Three leads run from a drone's electronics bay into each hollow arm, and mist must not follow them back. Design the stopper for the channel's inner end.

The channel is 26 mm wide and 25 high, with 6.2 mm corner radii, and runs straight for 47 mm. Taking its centre as datum, the leads pass 2 mm above it: a 3.6 mm power lead at each of 4 mm left and right, and a 2 mm signal lead in the middle. They already carry their plugs, the largest 15.5 mm wide, when the stopper is fitted. It must go in and come out by hand when an arm is changed.

There is no load beyond the leads' own weight. Eight go into each craft, 1,600 a year.

Since the plugs are already on, the leads can't be threaded through holes; they have to enter from the side. A soft foam block with a slit does that.

It is laser cut from 8 mm closed-cell EPDM foam, since open cells would soak up the mist and let it through. The outline is 28 × 27 mm with 7.2 mm corners, 1 mm larger than the channel all round, so that it holds by its own squeeze and needs no glue.

Three holes match the leads: 3.6, 2 and 3.6 mm, in a row 2 mm above the centre. One slit, 0.3 mm wide, starts at the far power lead, passes through the other two holes and runs out at the edge. The leads are slipped in one after the other, and the channel then presses the slit shut.

CAD program (CadQuery, mm):

```python
"""Lead bung. It shuts the channel round the arm's leads, which slip in through its slit."""

import cadquery as cq

ROOT_W = 30
ROOT_BORE = (26, 25)
BORE_CORNER = 6.2
WAY_Z = 2
ARM_LEADS, BUNG_T, BUNG_GRIP, BUNG_SLIT = ((4, 3.6), (0, 2), (-4, 3.6)), 8, 1, 0.3  # place and size of plus, signal and minus, and their foam bung


bung = (
    cq.Workplane("XY")
    .rect(ROOT_BORE[0] + 2 * BUNG_GRIP, ROOT_BORE[1] + 2 * BUNG_GRIP)
    .extrude(BUNG_T)
    .edges("|Z")
    .fillet(BORE_CORNER + BUNG_GRIP)
)
for y, d in ARM_LEADS:
    bung = bung.cut(cq.Workplane("XY").moveTo(y, WAY_Z).circle(d / 2).extrude(BUNG_T))

slit = (
    cq.Workplane("XY", origin=(ARM_LEADS[-1][0], WAY_Z, 0))
    .box(ROOT_W, BUNG_SLIT, BUNG_T, centered=(False, True, False))
)

result = bung.cut(slit)
```
